Design the rod that links a gripper's piston to its two fingers. Measure from the shoulder on which the piston stack seats.

Below the shoulder come a 0.91 mm washer with an 8.2 mm hole, then the piston's 8 mm socket, 4.4 deep. An M4 screw comes up through the socket's floor and ends 2.5 above the shoulder. A 6 x 1 O-ring must stop air leaking along that screw.

Above, the rod runs in a 10 mm seal and guide, whose top is at 16.0 when the rod is lowest. A 5.00 mm cross pin is held at 23.6. Finger blades pass either side of it, 4.3 mm apart. The stroke is 6.4 mm.

Loads at the pin: 344 N along the rod and 92 N sideways, in the plane of the fingers. A magnet on the piston works nearby switches. 1,500 a year.

Stainless 303 suits the rod: it turns well, doesn't rust under the seal and leaves the switch magnet's field alone. I turn it, grind the running length to 9.96 mm and mill two flats that leave a 4 mm tongue, 0.15 mm clear of each blade.

The flats start 7.5 mm below the pin, at 16.07, so the guide always has a full round to bear on. The tongue keeps the rod's width in the plane of the fingers, where the 92 N acts. The pin's hole is 4.98 mm, a press for the 5.00 mm pin.

Below the shoulder a 7.96 mm spigot, 5 mm long, centres the piston and stops 0.3 mm short of the socket's floor, so the clamp closes on the shoulder. Its groove takes the small O-ring. The M4 thread is 10 mm deep. A 20-degree lead above the shoulder lets the rod enter its seal spigot first.

The part in CadQuery (millimetres):

```python
"""Piston rod."""

import cadquery as cq
from math import radians, tan

PITCH = {3: 0.5, 4: 0.7, 5: 0.8, 6: 1.0}  # ISO 261 coarse threads
DRILL_POINT = 140
THREAD_CHAMFER = 0.25
LEAD_ANGLE = 20  # of the lead-ins that squeeze a seal on its way in
EDGE = 0.3
PIVOT_X = 18
PIVOT_Z = 45.5
RING_Z = 2.1
CLOSED_ANGLE = 5
PISTON_GROOVE = (21.6, 2.5)
SPIGOT_GROOVE = (6.4, 1.3)
RING_T = 1.2
REAR_T = 3.25
BOSS_H = 3.15
FIRST_LAND, LAND = 1, 0.8
WEAR_GROOVE = (21.9, 2.5)  # ISO 10766 bearing ring groove for a 25 mm bore
SEAL_GROOVE_Z = BOSS_H + FIRST_LAND + PISTON_GROOVE[1] / 2
WEAR_GROOVE_Z = SEAL_GROOVE_Z + PISTON_GROOVE[1] / 2 + LAND + WEAR_GROOVE[1] / 2
SKIRT_TOP = WEAR_GROOVE_Z + WEAR_GROOVE[1] / 2 + LAND
MAGNET_T = 2
PISTON_H = SKIRT_TOP + MAGNET_T + 0.15
SCREW_M = 4
SOCKET_D = 8
WASHER_T = 0.91
GUIDE_D = 10
ROD_D, ROD_LEAD = GUIDE_D - 0.04, 0.8
SPIGOT_D, SPIGOT_LENGTH, SPIGOT_GROOVE_Z = SOCKET_D - 0.04, 5, -3.4
ROD_THREAD_DEPTH = 10
TONGUE_T, TONGUE_ABOVE, TONGUE_BELOW, TONGUE_CHAMFER = 4, 6, 7.5, 1
CROSS_HOLE_D = 4.98
REAR_Z = RING_Z + RING_T
PISTON_Z = REAR_Z + REAR_T
WASHER_Z = PISTON_Z + PISTON_H
ROD_Z = WASHER_Z + WASHER_T
CROSS_PIN_Z = PIVOT_Z - PIVOT_X * tan(radians(CLOSED_ANGLE))
ROD_EYE = CROSS_PIN_Z - ROD_Z
ROD_TOP = ROD_EYE + TONGUE_ABOVE


def lead(length):
    """Radial rise of a lead-in of this length."""
    return length * tan(radians(LEAD_ANGLE))


def drill_tip(d):
    return d / 2 / tan(radians(DRILL_POINT / 2))


def drill_depth(m, thread_depth):
    """A blind thread is drilled three pitches deeper than it is tapped."""
    return thread_depth + 3 * PITCH[m]


def half_section(points):
    """Section of a round piece from (radius, z) corners, to be revolved about Z."""
    return cq.Workplane("XZ").polyline(points).close()


def seal_groove(land_d, groove, z):
    """Corners of an outside O-ring groove centred on z, upward."""
    root_d, width = groove
    return [(land_d / 2, z - width / 2), (root_d / 2, z - width / 2),
            (root_d / 2, z + width / 2), (land_d / 2, z + width / 2)]


def tapped_hole(m, depth, mouth=THREAD_CHAMFER):
    """The room of a blind tapped hole that runs from the origin toward -Z."""
    core, bottom = m - PITCH[m], drill_depth(m, depth)
    return half_section([(0, 0), (0, -bottom - drill_tip(core)), (core / 2, -bottom), (core / 2, -depth),
                         (m / 2, -depth), (m / 2, -mouth), (m / 2 + mouth, 0)]).revolve(360, (0, 0, 0), (0, 1, 0))


r, spigot = ROD_D / 2, SPIGOT_D / 2
thread = tapped_hole(SCREW_M, ROD_THREAD_DEPTH)
rod = (
    half_section([(0, -SPIGOT_LENGTH), (spigot - EDGE, -SPIGOT_LENGTH), (spigot, EDGE - SPIGOT_LENGTH),
                  *seal_groove(SPIGOT_D, SPIGOT_GROOVE, SPIGOT_GROOVE_Z), (spigot, 0),
                  (r - lead(ROD_LEAD), 0), (r, ROD_LEAD), (r, ROD_TOP), (0, ROD_TOP)])
    .revolve(360, (0, 0, 0), (0, 1, 0))
    .faces(">Z").edges().chamfer(TONGUE_CHAMFER)
)
# Two flats leave the tongue
flats = (
    cq.Workplane("XY", origin=(0, 0, ROD_EYE - TONGUE_BELOW))
    .pushPoints([(0, -(TONGUE_T + GUIDE_D) / 2), (0, (TONGUE_T + GUIDE_D) / 2)])
    .rect(GUIDE_D, GUIDE_D)
    .extrude(TONGUE_BELOW + TONGUE_ABOVE)
)
rod = (
    rod.cut(flats)
    .copyWorkplane(cq.Workplane("ZX", origin=(0, TONGUE_T / 2, ROD_EYE)))
    .cskHole(CROSS_HOLE_D, CROSS_HOLE_D + 2 * EDGE, 90, TONGUE_T)
    .cut(thread.rotate((0, 0, 0), (1, 0, 0), 180).translate((0, 0, -SPIGOT_LENGTH)))
)

result = rod
```
